Each rotor pod of a small toy quadcopter needs a lower housing that is also its landing foot. Four per aircraft make 800,000 a year. The aircraft weighs 62 g and may land on one foot.

Datum: rotor axis and ground, angles from the arm's outward direction, mm. The housing meets the pod's ring at z 28.5, outside radius 10.2. Two ribs on the ring, 1 wide, reach 2 below that and out to radius 9.4, at 112.5 and −67.5°. The pod's deck has its underside at z 33.45 and its top at 34.5. A 1.2×4 screw comes down through it at radius 6.5, 247.5°.

A 7×16 motor hangs from the deck's underside, 5.4 from the axis at 22.5°. It must not slip down. Its cooling air enters through the deck and has to get out. Keep the housing as light as you can.

Lightness points to PP, moulded 0.7 mm thick with a 0.95 mm sole. The shape is a bullet: radius 10.2 at the ring, narrowing to 2.9 at the ground. It widens all the way up, so it leaves the mould freely.

The motor can reaches 5.4 + 3.5 = 8.9 mm from the axis. Eight shallow flutes run up the flank, and the bead behind each comes in to radius 8.9 beside the can's lower end. I therefore turn the flutes so that the motor sits between two of them.

A rib under the motor ends at z 17.25, which is 0.2 mm below the can, so the motor cannot drop out of its seat. A 2.8 mm post rises to the deck and takes the single screw. The ring's ribs centre the rim.

Air leaves through a slot low in the flank and a 3.2 mm hole in the sole. The flank leans enough there for the mould to form the slot without a slide.

The model, in build123d:

```python
"""Bullet."""

from math import cos, hypot, radians, sin, tan
from build123d import *

WALL, PLATE, SKIN = 0.95, 1.05, 0.7  # ABS shells; ABS arms and flat pieces; PP: the thinnest walls that fill
DRAFT = 1
PIN_DRAFT = 0.6
ARM_SEAM = 28.5
POD_R = 10.2
RING_TOP = 34.5
DECK = RING_TOP - PLATE
BULLET = [(2.9, 0), (5.3, 3), (7, 6), (8.3, 9), (9.25, 12), (9.8, 15), (10.1, 18.5)]  # radius, z
FLUTES, FLUTE_W, FLUTE_R, FLUTE_TOP = 8, 1.9, 9.75, 27
OUTLET_TURN, OUTLET_Z, OUTLET_W, OUTLET_H = 196, 8.4, 2.2, 3.3  # the motor's cooling air leaves here
SOLE_VENT_D = 3.2
DECK_HOLE_R, FOOT_SCREW_TURN = 6.5, 247.5
MOTOR_L = 16
MOTOR_TURN = 22.5  # between two flutes
MODULE = 0.3
PINION_TEETH = 9
WHEEL_TEETH = 27
CENTRES = MODULE * (PINION_TEETH + WHEEL_TEETH) / 2
SMALL_SCREW_L = 4
SMALL_PILOT = 0.95
BOSS_D = 2.8
TIP_ROOM = 0.6  # under every screw


def polar(r, angle, about=(0, 0)):
    return about[0] + r * cos(radians(angle)), about[1] + r * sin(radians(angle))


def lean(height, draft=DRAFT):
    return abs(height) * tan(radians(draft))


def rectangle(x0, x1, y0, y1):
    return [(x0, y0), (x1, y0), (x1, y1), (x0, y1)]


def inset(points, by):
    """An anticlockwise polygon with its edges moved inward; edge k ends at point k."""
    by = by if isinstance(by, list) else [by] * len(points)
    lines = []
    for k, (x, y) in enumerate(points):
        dx, dy = x - points[k - 1][0], y - points[k - 1][1]
        a, b = -dy / hypot(dx, dy), dx / hypot(dx, dy)
        lines.append((a, b, a * x + b * y + by[k]))
    return [((c * e - b * f) / (a * e - b * d), (a * f - c * d) / (a * e - b * d)) for (a, b, c), (d, e, f) in zip(lines, lines[1:] + lines[:1])]


def between(lower, z0, upper, z1):
    """The flat-sided solid between two polygons with parallel edges."""
    a, b = ([(x, y, z) for x, y in points] for points, z in ((lower, z0), (upper, z1)))
    facets = [a, b, *([a[k - 1], a[k], b[k], b[k - 1]] for k in range(len(a)))]
    return Solid(Shell([Face(Wire.make_polygon(corners)) for corners in facets]))


def slab(points, z0, z1, draft=0):
    """A polygon at z0 drawn to z1, narrowing by the draft."""
    return between(points, z0, inset(points, lean(z1 - z0, abs(draft)) * (1 if draft > 0 else -1)), z1)


def pin(at, z0, z1, d, draft=PIN_DRAFT):
    """A round pin of diameter d at z0, drawn to z1."""
    base = Plane((*at, z0), x_dir=(1, 0, 0), z_dir=(0, 0, z1 - z0))
    if not draft:
        return Solid.make_cylinder(d / 2, abs(z1 - z0), base)
    return Solid.make_cone(d / 2, d / 2 - (z1 - z0) * (1 if z1 > z0 else -1) * tan(radians(draft)), abs(z1 - z0), base)


def bullet_body(wall=0):
    """The bullet's outside, or the room behind a wall."""
    rows = [*BULLET, (POD_R, ARM_SEAM)]
    slopes = [(rows[min(k + 1, len(rows) - 1)][0] - rows[max(k - 1, 0)][0]) / (rows[min(k + 1, len(rows) - 1)][1] - rows[max(k - 1, 0)][1]) for k in range(len(BULLET))]
    points = [Vector(r - wall * hypot(1, s), 0, z) for (r, z), s in zip(BULLET, slopes)]
    sole = wall * WALL / SKIN
    points[0] += Vector(sole * slopes[0], 0, sole)
    top = Vector(POD_R - wall, 0, ARM_SEAM)
    flank = Edge.make_spline(points, [Vector(slopes[0], 0, 1), top - points[-1]])
    corners = [points[-1], top, Vector(0, 0, ARM_SEAM), Vector(0, 0, sole), points[0]]
    return Solid.revolve(Face(Wire([flank, *(Edge.make_line(a, b) for a, b in zip(corners, corners[1:]))])), 360, Axis.Z).rotate(Axis.Z, -MOTOR_TURN)


def flutes(wall=0):
    """The flutes' rods, or with a wall the beads behind them."""
    return [pin(polar(FLUTE_R + FLUTE_W / 2, 360 * k / FLUTES), FLUTE_TOP + wall, BULLET[3][1], FLUTE_W + 2 * wall, -PIN_DRAFT) for k in range(FLUTES)]


screw = polar(DECK_HOLE_R, FOOT_SCREW_TURN)
with BuildPart() as bullet:
    add(bullet_body())
    with BuildPart(mode=Mode.SUBTRACT):
        add(bullet_body(SKIN))
        add(flutes(SKIN + 0.05), mode=Mode.SUBTRACT)
        # the screw's post, and a rest that keeps the motor up in its seat
        add(pin(screw, DECK, 0, BOSS_D, -PIN_DRAFT), mode=Mode.SUBTRACT)
        add(Rot(0, 0, MOTOR_TURN) * slab(rectangle(CENTRES + 2, POD_R + 1, -SKIN / 2, SKIN / 2), DECK - MOTOR_L - 0.2, 0, -PIN_DRAFT), mode=Mode.SUBTRACT)
    add(pin(screw, DECK, ARM_SEAM, BOSS_D, -PIN_DRAFT))
    add(pin(screw, DECK, RING_TOP - SMALL_SCREW_L - TIP_ROOM, SMALL_PILOT), mode=Mode.SUBTRACT)
    add(flutes(), mode=Mode.SUBTRACT)
    with BuildSketch(Plane.YZ.rotated((0, 0, OUTLET_TURN))):
        with Locations((0, OUTLET_Z)):
            SlotOverall(OUTLET_H, OUTLET_W, rotation=90)
    extrude(amount=POD_R, mode=Mode.SUBTRACT)
    add(pin((0, 0), 0, 2, SOLE_VENT_D, DRAFT), mode=Mode.SUBTRACT)

result = bullet.part
```
